Condensate in a chilled and heated chamber has to leave through the insulated floor of a step and drip into a tray below. Design the pipe.

Heights are measured down from the step's upper face:
- 0: a 12.2 mm hole in 0.8 mm 304 sheet. Nothing may stand above this face, or water stays behind.
- 1 to 51: rigid foam, injected round the pipe.
- 51 to 52: outer sheet, with a 15 mm hole.
- 245: rim of the tray, which is slid in from the rear once the pipe and its valve are in place.

A silicone duckbill valve for 12 mm pipe grips the lower 10 mm and reaches 22 mm below the pipe's end.

The chamber runs from 3 to 70 °C, the room is near 20 °C, and heat leaking along the pipe should stay below 1 W. Water and 70% ethanol pass through. 400 a year.

Valve and hole call for 12 mm outside. I take 304 tube with a 1 mm wall: it welds to the step's sheet, resists water and ethanol, and leaves a 10 mm bore.

Stainless also suits the heat limit. Through 50 mm of foam, the 35 mm² section passes 15 x 35e-6 x 50 / 0.05 = 0.5 W at 70 °C inside. Copper of the same size would pass over 10 W.

The tube is 215 mm long. Its top ends flush with the step, so no rim holds water back. With the valve on, the mouth hangs 237 mm down, 8 mm above the tray's rim, and the tray slides in beneath it. A straight saw cut at each end is all the shaping it needs.

The part in OpenSCAD (millimetres):

```openscad
// Drain. z = 0 is the pipe's lower end, and z = h its top, flush with the step's upper face.
// STEP_Z and DRAIN_Z are the heights of these two ends above the room's floor.

$fn = 96;

GAUGE = 1;
STEP_Z = 340;
DRAIN_D = 12;
DRAIN_Z = 125;

eps = 0.01;

bore = DRAIN_D - 2 * GAUGE;
h = STEP_Z - DRAIN_Z;

difference() {
    cylinder(d = DRAIN_D, h = h);
    translate([0, 0, -eps])
        cylinder(d = bore, h = h + 2 * eps);
}
```
